A brushless fan motor stands on the 2 mm ceiling of a glass-filled nylon housing. Its screws come from below, and their heads would sink into the plastic over the years. This part prevents that.

Measured from the motor's axis, in mm:
- four M3 screws at (±8, 0) and (0, ±9.5), heads 5.7 across and 1.65 high, about 500 N each;
- screws 6 long, in motor threads 4 deep;
- a hub opening of 8 in the ceiling, which must stay free for the shaft;
- air outlets in the ceiling from radius 35 outward;
- an impeller turning 3.6 below the ceiling, which the heads must clear by 1.

The air is damp, the ceiling gets warm from the motor, and 60,000 are needed a year.

Under the bare heads, four rings of 17.5 mm² would carry 2 kN: 29 MPa on warm nylon, which creeps. A common washer plate spreads the same force over 490 mm², or about 4 MPa on average. Thin sheet bends between the screws, so the pressure is higher beside them: through 0.8 mm of steel the force widens at about 45°, from the head's 5.7 mm to 7.3 mm. That ring of 34 mm² carries 500 N at about 15 MPa, half of what the bare heads give and about a quarter of the nylon's strength when warm and damp.

It is a disc of 27 mm, large enough to lie under the whole of the outer heads, whose edges reach 12.35 mm from the axis. The middle opening is 8 mm, like the ceiling's, and the four screw holes are 3.2 mm.

Galvanised steel 0.8 mm thick leaves 3.6 - 0.8 - 1.65 = 1.15 mm between screw heads and impeller. The screws still engage 3.2 mm of the 4 mm threads. A compound die cuts outline and holes in one stroke, so they stay true to each other, and tumbling takes off the burr that would otherwise bite into the nylon.

The part in build123d (millimetres):

```python
"""Fan motor plate."""

from build123d import *

LARGE_CLEAR = 3.2
FAN_HUB_D = 8
FAN_HOLES = [(8, 0), (0, 9.5), (-8, 0), (0, -9.5)]
FAN_PLATE_D, FAN_PLATE_T = 27, 0.8  # spreads the screws' 2 kN to 4 MPa on average, and about 15 MPa beside the heads

with BuildPart() as plate:
    with BuildSketch():
        Circle(FAN_PLATE_D / 2)
        Circle(FAN_HUB_D / 2, mode=Mode.SUBTRACT)
        with Locations(*FAN_HOLES):
            Circle(LARGE_CLEAR / 2, mode=Mode.SUBTRACT)
    extrude(amount=FAN_PLATE_T)

result = plate.part
```
